This plate closes the outer side of an excavator stick's nose. The datum is the tool pin at the nose's end, with x running back along the stick.

- Two side plates, 12 thick, stand 176 apart. Their outer edge runs straight from 170 off the axis at x = 1,020 to 92 at x = 80.
- At x = 1,020 the plate meets the stick's own face plate, 12 thick.
- At the pin there is a round housing of 115 diameter, to which the plate must be welded. A second one stands at x = 280 and must stay clear.
- The tool sits to one side, so ripping and slewing twist the nose by 21 kN·m.
- Open to sea water. Quantity: two a year.

Twist decides this part. With its outer side open, the nose would be a channel, and 21 kN·m would give about 3 × 21 × 10⁶ / (532 × 12²) = 820 MPa. Closed, the box is about 188 × 172 between wall middles, and the shear is 21 × 10⁶ / (2 × 188 × 172 × 12) = 27 MPa. So the plate has to run the whole way to the housing and be welded there.

It is 12 mm S355, like its neighbours, 176 wide and about 1,040 long, laser-cut and bent once. It follows the sides' edge to about x = 165. There a gentle bend of 5° turns it inward, so that its inner face meets the end housing at a tangent, which suits a weld along the housing. Over the second housing it passes with 39 to spare.

CAD program (build123d, mm):

```python
"""Nose face. Here x runs the other way, from the stick's pivot to the tool pin at x = 3520, so the brief's x is 3520 less this one.
The plate's outer side faces -y, and z runs from one side plate to the other."""

import math
from build123d import *

def sin(angle):
    return math.sin(math.radians(angle))


def cos(angle):
    return math.cos(math.radians(angle))


def polar(radius, angle, centre=(0, 0)):
    return (centre[0] + radius * cos(angle), centre[1] + radius * sin(angle))


def bearing_of(a, b):
    """The direction from a to b, in degrees."""
    return math.degrees(math.atan2(b[1] - a[1], b[0] - a[0]))


def straights(nodes, closed=False, inset=0):
    """The straights of an outline as (start, end, heading), moved inward by inset."""
    nodes = [(*node, 0)[:3] for node in nodes]
    runs = []
    for a, b in zip(nodes, nodes[1:] + nodes[:1] * closed):
        heading = bearing_of(a, b) - math.degrees(math.asin((b[2] - a[2]) / math.dist(a[:2], b[:2])))
        runs.append((polar(a[2] - inset, heading - 90, a), polar(b[2] - inset, heading - 90, b), heading))
    return runs


def on_straight(nodes, number, distance):
    """A frame on one straight of an outline: x runs along it, y points inward."""
    start, _, heading = straights(nodes)[number]
    return Pos(*polar(distance, heading, start)) * Rot(Z=heading)


def at(frame, *point):
    return tuple((frame * Pos(*point)).position)


SMALL_BOSS_D = 115
STICK_LENGTH = 3520
STICK_HALF = 100
STICK_T = 12
NOSE_X = 2500
NOSE_DEPTH = 170
STICK_FACE = [(-230, -380), (150, -170, 200), (460, -460, -200), (NOSE_X, -NOSE_DEPTH)]
NOSE_FACE = [(NOSE_X, -NOSE_DEPTH), (STICK_LENGTH - 80, -92)]
NOSE_BEND_X = STICK_LENGTH - 160
LANDING_R = 48


def edges_of(nodes, closed=False, inset=0):
    runs, edges = straights(nodes, closed, inset), []
    for k, (start, end, heading) in enumerate(runs):
        edges.append(Edge.make_line(start, end))
        following = runs[(k + 1) % len(runs)][0]
        if (closed or k + 1 < len(runs)) and math.dist(end, following) > 0.001:
            edges.append(Edge.make_tangent_arc(end, polar(1, heading), following))
    return edges


def strip(nodes, thickness):
    """Adds the edge view of a bent plate whose outer face follows the nodes."""
    outer, inner = edges_of(nodes), edges_of(nodes, inset=thickness)
    ends = [Edge.make_line(outer[0] @ 0, inner[0] @ 0), Edge.make_line(outer[-1] @ 1, inner[-1] @ 1)]
    add(Face(Wire(outer + inner + ends)))


STICK_INSIDE = 2 * (STICK_HALF - STICK_T)
NOSE_LANDING = (STICK_LENGTH, 0, SMALL_BOSS_D / 2 + STICK_T)
NOSE_SLOPE = bearing_of(*NOSE_FACE)
NOSE_FACE_PLATE = [polar(STICK_T * sin(NOSE_SLOPE - straights(STICK_FACE)[-1][2]), NOSE_SLOPE, NOSE_FACE[0]),
                   (*at(on_straight(NOSE_FACE, 0, NOSE_BEND_X - NOSE_X), 0, LANDING_R)[:2], LANDING_R), NOSE_LANDING]

with BuildPart() as plate:
    with BuildSketch():
        strip(NOSE_FACE_PLATE, STICK_T)
    extrude(amount=STICK_INSIDE)

result = plate.part
```
